Three equal discs close and divide the laminated core of a 19.6 kg motor rotor that turns at 2,000 rpm in a 108 mm bore, at up to 100 °C. The front one is shrunk onto a 45.06 mm shaft seat and must pass 120 N m, the others slide onto 44.96 mm, and a 5 mm key at 0°, its top 24.5 mm from the axis, sets the angle; eight 8 mm rods, at a radius of 41 mm from 0° every 45°, run through all three and are riveted over the outer two. The discs must cover magnets that reach 51.9 mm from the axis without carrying flux between opposite poles, and the end discs must take weights that balance the rotor to 240 g mm; 9,000 a year.

Ordinary steel would short-circuit the poles, so the plate is 304 stainless, which is almost non-magnetic and strong enough for riveting.

It is 104 mm across. That just covers the magnets and leaves 2 mm to the stator.

At 6 mm thick with a 45 mm bore, the 0.06 mm shrink gives about 105 MPa of pressure, which holds some 270 N m cold, and 180 at 100 °C, at a friction of 0.15. In a plain ring, hoop stress and pressure would combine to about 225 MPa at the bore, just over the steel's 205 MPa minimum yield; keyway and holes raise it locally, so the fit is to be tested. The keyway ends 24.8 mm from the axis, clear of the key's top.

Between the rod holes lie eight more, tapped M8 at a radius of 45 mm. A 6 mm set screw of 1.6 g adds about 70 g mm there, a finer step than the 240 allowed.

Blanks are laser cut with stock in the holes, then bored, reamed, tapped, broached and ground to fit the shaft.

The part in build123d (millimetres):

```python
"""Rotor plate."""

import math
from build123d import *

POLES = 8
ROTOR_BORE = 45
PLATE_D, PLATE_T = 104, 6
BALANCE_R = 45
BALANCE_D = 8
ROD_R = 41
ROD_HOLE = 8.1
KEY_W = 5
KEYWAY_TO = 24.8
FIT = 0.03  # play of the key in its keyway's width


def polar(r, angle, z=0):
    return Vector(r * math.cos(math.radians(angle)), r * math.sin(math.radians(angle)), z)


def ring(r, angles, z=0):
    """Places round the axis, each with its x pointing outward."""
    return [Pos(polar(r, a, z)) * Rot(0, 0, a) for a in angles]


def profile(*corners):
    """Half a section, through corners (r, z) or (r, z, fillet)."""
    with BuildSketch(Plane.XZ) as half:
        Polygon(*[c[:2] for c in corners], align=None)
        for r, z, radius in (c for c in corners if len(c) == 3):
            fillet(half.vertices().sort_by_distance((r, z, 0))[0], radius)
    return half.sketch


ROD_ANGLES = [k * 360 / POLES for k in range(POLES)]
BALANCE_ANGLES = [a + 180 / POLES for a in ROD_ANGLES]

with BuildPart() as plate:
    revolve(profile((ROTOR_BORE / 2 + 0.5, 0), (PLATE_D / 2, 0), (PLATE_D / 2, PLATE_T), (ROTOR_BORE / 2, PLATE_T), (ROTOR_BORE / 2, 0.5)), Axis.Z)
    with BuildSketch():
        Rectangle(KEYWAY_TO, KEY_W + FIT, align=(Align.MIN, Align.CENTER))
        with Locations(*ring(ROD_R, ROD_ANGLES)):
            Circle(ROD_HOLE / 2)
        with Locations(*ring(BALANCE_R, BALANCE_ANGLES)):
            Circle(BALANCE_D / 2)
    extrude(amount=PLATE_T, mode=Mode.SUBTRACT)

result = plate.part
```
